This body holds the spool and five ports of a 10 bar air valve. Zero is mid-length on the spool's axis; X runs along it, Z up, in mm.

- Four spool seals, 9.28 across on 5 mm grooves, need 6 to 8% squeeze. At mid-stroke they stand at X ±3.3 and ±17.7, all shut; they travel 3.5 each way.
- G1/4 ports: top X ±10.5, bottom X 0 and ±21.5. Each passage needs 40 mm².
- End faces, X ±31.5: a 12 x 1.3 sleeve spigot with 2 mm of seal room behind; two M4 screws at Y ±9.2, Z ±16, signs alike left, opposite right.
- Pilot air goes from the middle bottom port to the left face at Y 9.4, Z -11.8.
- Frame screws, one set or the other, as their holes cross: M5 crosswise at X ±20.5, Z 13 and X ±11, Z -16.3; or M3 upright at X ±18.8, Y -10.6 and X 0, Y 10.6.

Limits: 32 wide, 0.15 kg. Washing water. 30,000 a year.

Bore, chambers and ports need cutting whatever the blank, so I saw 26 x 40 mm extruded 6061-T6 bar, then turn, mill and drill it. About 45 cm³ weighs 0.12 kg; zinc would weigh 0.30 kg.

The 9 mm bore squeezes each seal from 2.14 to 2.0 mm, or 6.5%. The chambers are 14.6 mm across. A port drilled 14.6 mm deep meets the narrowest ones in a window of 9.8 x 4.6 = 45 mm². Their edges have 1 mm rounds, so the seals ride in uncut. The rounds end where the seals stand at mid-stroke, so one path shuts before the next opens.

The M3 holes reach 24.4 mm across, which leaves 0.8 mm of wall each side.

The pilot drilling rises at 11° to a cross drilling beyond the port's thread. Run level, it would pass 0.55 mm from an M5 hole; now it clears by 4.5 mm. A pressed ball shuts the cross drilling. Paint protects the outside.

CAD program (CadQuery, mm):

```python
"""Body."""

import math
import cadquery as cq

FRONT = (0, -1, 0)
WIDTH, HEIGHT, BODY_L, CORNER = 26, 40, 63, 0.4
TOP, END = HEIGHT / 2, BODY_L / 2
BORE = 9  # H7
PITCH, EXHAUST_X = 10.5, 21.5  # from one chamber to the next: 5, 4, 1, 2, 3
OUTLETS = (-PITCH, PITCH)
INLETS = (-EXHAUST_X, 0, EXHAUST_X)  # exhaust, supply, exhaust
PORT_D = 13.157
PORT_DRILL = 11.8
PORT_MOUTH = 13.6
PORT_THREAD, PORT_DEPTH = 12.5, 14.6  # ISO 1179-1
UNDERCUT_D, UNDERCUT_W, EXHAUST_W, LAND_ROUND = 14.6, 4.6, 6.6, 1  # the seals ride in over the lands' rounds
EXHAUST_FROM = 2 * PITCH - UNDERCUT_W / 2
UNDERCUTS = [(-EXHAUST_FROM - EXHAUST_W, -EXHAUST_FROM), *[(x - UNDERCUT_W / 2, x + UNDERCUT_W / 2) for x in (-PITCH, 0, PITCH)],
             (EXHAUST_FROM, EXHAUST_FROM + EXHAUST_W)]
END_SEAT_D = 12.05
END_SEAT_L = 3.3
SEAT_LEAD = 0.4
SIDE_HOLE = 5.2
SIDE_HOLES = [(s * x, z) for x, z in ((20.5, 13), (11, -16.3)) for s in (-1, 1)]
NOTCH_W, NOTCH_DEPTH, NOTCH_HOLE, NOTCH_X, NOTCH_Y = 8, 3.3, 3.2, 18.8, 10.6
NOTCHES = [(-NOTCH_X, -NOTCH_Y), (NOTCH_X, -NOTCH_Y), (0, NOTCH_Y)]  # their holes run right through
FEED_Y, FEED_Z, FEED_D, FEED_L = 9.4, -11.8, 2.7, 27  # pilot air runs along the body
BRANCH_X, BRANCH_Z, BRANCH_D, BRANCH_L = -4.5, -6.4, 1.8, 10  # from port 1, beyond its thread, to the feed
BALL_SEAT_D, BALL_SEAT_L = 2.47, 2.1  # reamed; the ball is pressed on to its step
FEED_WAY = cq.Vector(BRANCH_X + END, 0, BRANCH_Z - FEED_Z).normalized()  # it rises clear of the side hole
SCREW_D = 4
SCREW_DRILL = 3.3
SCREW_THREAD = 7
SCREW_DEPTH = 8.1
SCREW_Y, SCREW_Z = 9.2, 16
PILOT_SCREWS = [(-SCREW_Y, -SCREW_Z), (SCREW_Y, SCREW_Z)]
CAP_SCREWS = [(-SCREW_Y, SCREW_Z), (SCREW_Y, -SCREW_Z)]


def lean(length, angle):
    return length * math.tan(math.radians(angle))


def revolved(*points):
    """The solid of an outline of (radius, z), turned about z."""
    return cq.Workplane("XZ").polyline(points).close().revolve(360, (0, 0, 0), (0, 1, 0)).val()


def pin(at, way, d, length, point=False):
    """The room that a flat drill or a pointed drill leaves."""
    tip = length + point * lean(d / 2, 31)
    drill = revolved((0, 0), (d / 2, 0), (d / 2, length), (0, tip))
    return drill.moved(cq.Plane(at, normal=way).location)


def spool_bore():
    """Five chambers between rounded lands, and a seat at each end for seal and sleeve."""
    land, chamber, seat = BORE / 2, UNDERCUT_D / 2, END_SEAT_D / 2
    end = [(END - END_SEAT_L, land), (END - END_SEAT_L, seat), (END - SEAT_LEAD, seat), (END, seat + lean(SEAT_LEAD, 30)), (END, 0)]
    section = cq.Workplane("XY").moveTo(-END, 0)
    for x, r in end[-2::-1]:
        section = section.lineTo(-x, r)
    for a, b in UNDERCUTS:
        section = (
            section.lineTo(a - LAND_ROUND, land)
            .tangentArcPoint((a, land + LAND_ROUND), relative=False)
            .lineTo(a, chamber)
            .lineTo(b, chamber)
            .lineTo(b, land + LAND_ROUND)
            .tangentArcPoint((b + LAND_ROUND, land), relative=False)
        )
    for x, r in end:
        section = section.lineTo(x, r)
    return section.close().revolve(360, (0, 0, 0), (1, 0, 0))


chamfer_h = (PORT_MOUTH - PORT_D) / 2
port = revolved((0, 0), (PORT_MOUTH / 2, 0), (PORT_D / 2, chamfer_h), (PORT_D / 2, PORT_THREAD),
                (PORT_DRILL / 2, PORT_THREAD), (PORT_DRILL / 2, PORT_DEPTH), (0, PORT_DEPTH))

body = cq.Workplane("XY").box(BODY_L, WIDTH, HEIGHT).edges("|X").fillet(CORNER)
body = body.cut(spool_bore())
for side, places in ((1, OUTLETS), (-1, INLETS)):
    for x in places:
        body = body.cut(port.moved(cq.Plane((x, 0, side * TOP), normal=(0, 0, -side)).location))
for side, screws in ((-1, PILOT_SCREWS), (1, CAP_SCREWS)):
    way = (-side, 0, 0)
    for y, z in screws:
        body = body.cut(pin((side * END, y, z), way, SCREW_D, SCREW_THREAD))
        body = body.cut(pin((side * END, y, z), way, SCREW_DRILL, SCREW_DEPTH, point=True))

# M5 screws through the side, or M3 screws from above, hold the valve
body = body.cut(cq.Workplane("XZ").pushPoints(SIDE_HOLES).circle(SIDE_HOLE / 2).extrude(WIDTH, both=True))
body = body.cut(
    cq.Workplane("XY", origin=(0, 0, TOP))
    .pushPoints([(x, y + math.copysign(NOTCH_W / 2, y)) for x, y in NOTCHES])
    .slot2D(2 * NOTCH_W, NOTCH_W, 90)
    .extrude(-NOTCH_DEPTH)
)
body = body.cut(cq.Workplane("XY").pushPoints(NOTCHES).circle(NOTCH_HOLE / 2).extrude(HEIGHT, both=True))

body = body.cut(pin(cq.Vector(-END, FEED_Y, FEED_Z) - FEED_WAY, FEED_WAY, FEED_D, FEED_L + 1, point=True))
for d, depth in ((BRANCH_D, BRANCH_L), (BALL_SEAT_D, BALL_SEAT_L)):
    body = body.cut(pin((BRANCH_X, WIDTH / 2, BRANCH_Z), FRONT, d, depth, point=True))

result = body
```
